When a welding robot stops feeding, its wire spool must not run on. A felt ring, pressed on the spool's side, brakes it. This part passes a spring's force to the felt and keeps the spool on its spindle.

Distances are from the spindle's end face, outward:

- The spool's side lies at 6 mm, or at 9 mm for the widest spools. Its bore is at least 50.5 mm.
- The felt is 3 mm thick, 2.8 mm when the spring presses on it, 50.5 mm inside and 70 mm outside, and wears thinner.
- An M8 stud stands on the axis. A 4 mm pin, 16 mm off the axis, stands out 14 mm.
- The spring, 15 mm across, sits round the stud and presses with 48 N.

The part must not turn with the spool, or it would work the nut behind the spring loose. Operators take it off by hand at every spool change. Yearly need: 400.

The felt needs a flat face of its own size and something to centre it. So this is a 70 mm disc, 6 mm thick, with a 50 mm spigot 5 mm long. The spigot passes through the felt and about 2 mm into the spool's bore. With a 100 mm spool its tip stays 3.8 mm off the spindle's end, so the cap can follow the felt as it wears.

A 4.5 mm hole slides over the 4 mm pin and stops rotation. Friction at 48 N, with a coefficient near 0.3 and a 30 mm mean radius, gives about 0.4 N m, or 27 N on the pin. On the widest spool the pin still reaches 7 mm into the cap. A 9 mm hole clears the stud.

Loads are small and hands are on it often, so it is turned from 6061-T6 bar, with a 2 mm chamfer on the outer rim. The pin hole is drilled in a jig.

CAD program (CadQuery, mm):

```python
"""Spindle cap. z = 0 is the disc's face on the felt, 8.8 mm out from the spindle's end with a 100 mm spool; z runs outward."""

import cadquery as cq

CLEARANCE = {3: 3.4, 4: 4.5, 5: 5.5, 6: 6.6, 8: 9, 10: 11}
SPINDLE_JOURNAL = (50, 94)
SPOOL_CAP = (70, 6)
CAP_SPIGOT = 5
BRAKE_PIN = (4, 24, 10)
BRAKE_PIN_AT = (16, 0)

SPINDLE_R = SPINDLE_JOURNAL[0] / 2

spigot = cq.Workplane("XY").circle(SPINDLE_R).extrude(-CAP_SPIGOT).faces("<Z").edges().chamfer(1)

cap = (
    cq.Workplane("XY")
    .circle(SPOOL_CAP[0] / 2)
    .extrude(SPOOL_CAP[1])
    .faces(">Z")
    .edges()
    .chamfer(2)
    .union(spigot)
    .faces(">Z")
    .workplane(origin=(0, 0, 0))
    .hole(CLEARANCE[8])
    .pushPoints([BRAKE_PIN_AT])
    .hole(CLEARANCE[BRAKE_PIN[0]])
)

result = cap
```
